The pitch bearing of a small robot wrist, 40 × 52 × 7 mm, sits flush in the side of an aluminium housing that grows as the motors warm it, and this part must keep the outer ring from working loose. Counting outward from the housing's side face, the arm's fork passes at 1.5 mm; inward, the housing offers a recess of Ø64.6, 1.5 mm deep, with six M2 threads on Ø57.5, and the bearing's outer ring is 1.8 mm wide at its face. Wrist and tool turn 90° each way under drive torques of up to 11 N m. We need 600 a year.

With 1.5 mm to the fork, nothing thick can lie on the bearing. I turn an L-shaped ring from C45: the body drops into the recess round the bearing, and only a lip 1 mm thick lies over its face. That leaves 0.5 mm to the fork.

The lip's bore is 48.5 mm, so it covers 1.75 mm of the outer ring and stays off the seal and the inner ring. The body is Ø64 outside and 52.2 inside, and fits round the bearing without gripping it.

It reaches 1.2 mm into a recess of 1.5 mm. The 0.3 mm left open means that the screws load the bearing and not the housing, as long as they are drawn crosswise to only 0.15 N m. They pull 3 mm outside the bearing's edge and so tip the ring: at 0.15 N m, or about 375 N a screw, its rim drops some 0.15 mm and half the gap stays open. At the 0.35 N m usual for M2 it would drop 0.35 mm, sit on the housing and stay bent.

The total thickness is 2.2 mm. M2 cap heads would hit the fork, so the six holes are countersunk. Steel keeps the thin lip stiff enough to clamp; aluminium would bend three times as much.

CAD program (CadQuery, mm):

```python
"""Wrist clamp ring."""

import cadquery as cq

CLEAR = 2.4
FLAT_HEAD = 4.48  # ISO 10642
BEARING_OD = 52

# holds the wrist's pitch bearing in its seat
D = 64
BORE = 48.5
LIP = 1
SUNK = 1.2
PCD = 57.5
SCREWS = 6
EDGE = 0.2

outside = D / 2
seat = (BEARING_OD + 0.2) / 2
bore = BORE / 2

profile = [
    (outside - EDGE, -SUNK),
    (outside, -SUNK + EDGE),
    (outside, LIP - EDGE),
    (outside - EDGE, LIP),
    (bore + EDGE, LIP),
    (bore, LIP - EDGE),
    (bore, EDGE),
    (bore + EDGE, 0),
    (seat, 0),
    (seat, -SUNK + EDGE),
    (seat + EDGE, -SUNK),
]

result = (
    cq.Workplane("XZ")
    .polyline(profile)
    .close()
    .revolve(360, (0, 0), (0, 1))
    # clamp screws
    .faces(">Z")
    .workplane(origin=(0, 0, 0))
    .polarArray(PCD / 2, 30, 360, SCREWS)
    .cskHole(CLEAR, FLAT_HEAD, 90)
)
```
